I need the member that joins one arm of the robot to its central mast. It is hidden inside the torso; 400 a year for two arms.

Distances run outward from the robot's middle plane. On the mast is an upright steel face that looks to the robot's rear, with a level slot on it, 20.5 mm high and 8 mm deep, running from 6 to 58 mm. The slot's lower face must set the arm level while the fitter puts in two M6 screws, at 18 and 46 mm. They come from behind the member and enter the mast's face. The inner one also clamps a 4 mm bracket. At the outer end a steel flange is welded on, its inner face at 146 mm. On the way the member passes a 44 mm round hole in the torso, together with two 3 mm cables.

The arm reaches far forward. With knocks included, it twists the member by 60 N m and bends it by 16 N m at the slot's mouth.

Twist is the main load, and the arm must come out level without adjustment. A square bar does both: it lies flat on the slot's lower face, where a round one could turn. I use solid 20 × 20 mm S235, sawn to 140 mm and welded to the flange.

The 20 mm height leaves 0.5 mm of play in the slot, so the bar slides in by hand. Its diagonal is 28 mm, which leaves room for the cables in the 44 mm hole.

Under 60 N m the shear stress is 60,000 / (0.208 × 20³) = 36 N/mm², and 16 N m of bending adds 12 N/mm². Both are low for this steel.

Two 7 mm holes are drilled through, 12 and 40 mm from the inner end. They are wide for M6 so that the slot, and not the screws, sets the bar's height.

The model, in build123d:

```python
"""Shoulder bar. Origin in the middle of its inner end, 6 mm from the robot's middle plane; z runs outward, and the screw holes run along y."""

from build123d import *

SHOULDER = Vector(171, 86, 1246)  # middle of the left shoulder
HEAVY_T = 8
STUB, STUB_FROM, STUB_HOLES, STUB_HOLE_D = 20, 6, (18, 46), 7  # square bar
CORE_D = 22
FLANGE = (32, 68, 6)


def drilled(holes, reach=16):
    return [place * Solid.make_cylinder(d / 2, reach, Plane.XY.offset(-reach / 2)) for place, d in holes]


HEAD_X = SHOULDER.X - CORE_D / 2 - HEAVY_T  # the face of an arm head that the shoulder flange is screwed to

with BuildPart() as bar:
    Box(STUB, STUB, HEAD_X - FLANGE[2] - STUB_FROM, align=(Align.CENTER, Align.CENTER, Align.MIN))
    add(drilled([(Pos(0, 0, x - STUB_FROM) * Rot(90, 0, 0), STUB_HOLE_D) for x in STUB_HOLES], 2 * STUB), mode=Mode.SUBTRACT)

result = bar.part
```
